We need the small gear between a stepper motor and the hollow input shaft of a spacecraft joint. It drives a 72-tooth wheel of module 1, 20° pressure angle, at 45 mm centres and 4 to 1. The wheel is stainless steel at 48 HRC.

Datum is the motor's flange. The shaft is 5 mm across and ends at 16 mm; from 3 mm on it has a flat, 2 mm from its centre. The motor's pilot boss ends at 2 mm. The wheel's teeth lie from 8.5 to 13.5 mm. The motor goes in with the gear on it, through a 22.1 mm hole.

Torque reaches 0.55 N m and speed 360 rpm, for 3 minutes in 30, in vacuum grease at -40 to +60 °C. The teeth must not bind when cold; a little play is harmless. Eight a year.

The ratio and centres fix 18 teeth on an 18 mm pitch circle, just enough to avoid undercut. The tips reach 20 mm and pass the 22.1 mm hole.

I choose stainless 420, turned and hobbed soft, then hardened to 54 HRC: harder than the wheel, so that the pair is less likely to gall. The bore is ground afterwards to 5.02 mm.

The teeth are 7 mm wide and sit from 8.2 to 15.2 mm, so they overlap the wheel on both sides. Tooth force is 0.55 / 0.009 = 61 N, about 40 MPa at the root over the wheel's 5 mm. Each tooth is thinned by 0.08 mm for cold running.

A 6 mm hub takes an M3 set screw onto the shaft's flat. It is 14 mm across, below the 15.5 mm root circle, so the hob runs out over it.

The part in build123d (millimetres):

```python
"""Pinion. z = 0 is the hub's end face, which sits 2.2 mm from the motor's flange; z points away from the motor."""

import math
from collections import namedtuple
from build123d import *

EDGE = 0.3  # broken edge
PITCH = {2.5: 0.45, 3: 0.5, 4: 0.7, 5: 0.8, 6: 1}
CORE = {2.5: 2.05, 3: 2.5, 4: 3.3, 5: 4.2, 6: 5}
SINK = 6.72  # head of an M3 countersunk screw, ISO 10642
UP, DOWN = (0, 0, 1), (0, 0, -1)
Holes = namedtuple("Holes", "kind d depth at way blind", defaults=[DOWN, False])


def polar(r, angle, z=0):
    return (r * math.cos(math.radians(angle)), r * math.sin(math.radians(angle)), z)


MODULE = 1
PINION_TEETH = 18
BACKLASH = 0.08
PINION_HUB_D = 14
PINION_HUB = 6
PINION_W = 7
MOTOR_SHAFT = (5, 16)
FROM_TOP = (Align.CENTER, Align.CENTER, Align.MAX)


def chamfered(outline):
    """The (radius, z) corners of a turned outline of (diameter, z) or (diameter, z, chamfer)."""
    points, out = [Vector(p[0] / 2, p[1]) for p in outline], []
    for k, corner in enumerate(outline):
        here, sides = points[k], (points[k - 1], points[(k + 1) % len(points)])
        out += [here + (side - here).normalized() * corner[2] for side in sides] if len(corner) > 2 else [here]
    return [(p.X, p.Y) for k, p in enumerate(out) if (p - out[k - 1]).length > 1e-6]


def half_section(outline):
    with BuildSketch(Plane.XZ) as sketch:
        with BuildLine():
            Polyline(*chamfered(outline), close=True)
        make_face()
    return sketch.sketch


def drill(*patterns):
    """Cuts patterns of holes into the piece in hand. Threads are plain, at their major diameter."""
    for holes in patterns:
        with Locations(*[Plane(origin=p, z_dir=-Vector(holes.way)).location for p in holes.at]):
            Cylinder(holes.d / 2, holes.depth, align=FROM_TOP, mode=Mode.SUBTRACT)
            if holes.kind == "tap" and holes.blind:
                Cylinder(CORE[holes.d] / 2, holes.depth + 3 * PITCH[holes.d], align=FROM_TOP, mode=Mode.SUBTRACT)
            if holes.kind == "ream" and holes.blind:
                Cylinder(holes.d / 2 - 0.05, holes.depth + 1, align=FROM_TOP, mode=Mode.SUBTRACT)
            if holes.kind == "sink":
                Cone(holes.d / 2, SINK / 2, (SINK - holes.d) / 2, align=FROM_TOP, mode=Mode.SUBTRACT)


def gear_outline(teeth, z):
    """Involute teeth of 20 degrees, the first on +x."""
    pitch = MODULE * teeth / 2
    base, root, tip = pitch * math.cos(math.radians(20)), pitch - 1.25 * MODULE, pitch + MODULE

    def involute(r):
        pressure = math.acos(min(base / r, 1))
        return math.degrees(math.tan(pressure) - pressure)

    def flank(r, middle, side):
        return polar(r, middle + side * (90 / teeth - math.degrees(BACKLASH / 2 / pitch) + involute(pitch) - involute(r)))

    start, step = max(base, root), 360 / teeth
    with BuildSketch(Plane.XY.offset(z)) as sketch:
        with BuildLine():
            for k in range(teeth):
                for side in (-1, 1):
                    ThreePointArc(*[flank(r, k * step, side) for r in (start, pitch, tip)])
                Line(flank(tip, k * step, -1), flank(tip, k * step, 1))
                gap = [flank(root, k * step, 1), flank(root, (k + 1) * step, -1)]
                Polyline(*([flank(start, k * step, 1), *gap, flank(start, (k + 1) * step, -1)] if start > root else gap))
        make_face()
    return sketch.sketch


PINION_D = MODULE * (PINION_TEETH + 2)
PINION_SET = Holes("tap", 3, (PINION_HUB_D - MOTOR_SHAFT[0]) / 2 + 1, [(0, PINION_HUB_D / 2, PINION_HUB / 2)], (0, -1, 0))


def pinion_outline(stock=0):
    bore, top = MOTOR_SHAFT[0] + 0.02 - stock, PINION_HUB + PINION_W
    return [(bore, 0, EDGE), (PINION_HUB_D, 0, EDGE), (PINION_HUB_D, PINION_HUB), (PINION_D, PINION_HUB), (PINION_D, top), (bore, top, EDGE)]


with BuildPart() as pinion:
    revolve(half_section([(min(p[0], PINION_HUB_D), *p[1:]) for p in pinion_outline() if p[:2] != (PINION_D, PINION_HUB)]), Axis.Z)
    extrude(gear_outline(PINION_TEETH, PINION_HUB), PINION_W, dir=UP)
    Hole(pinion_outline()[0][0] / 2)
    drill(PINION_SET)

result = pinion.part
```
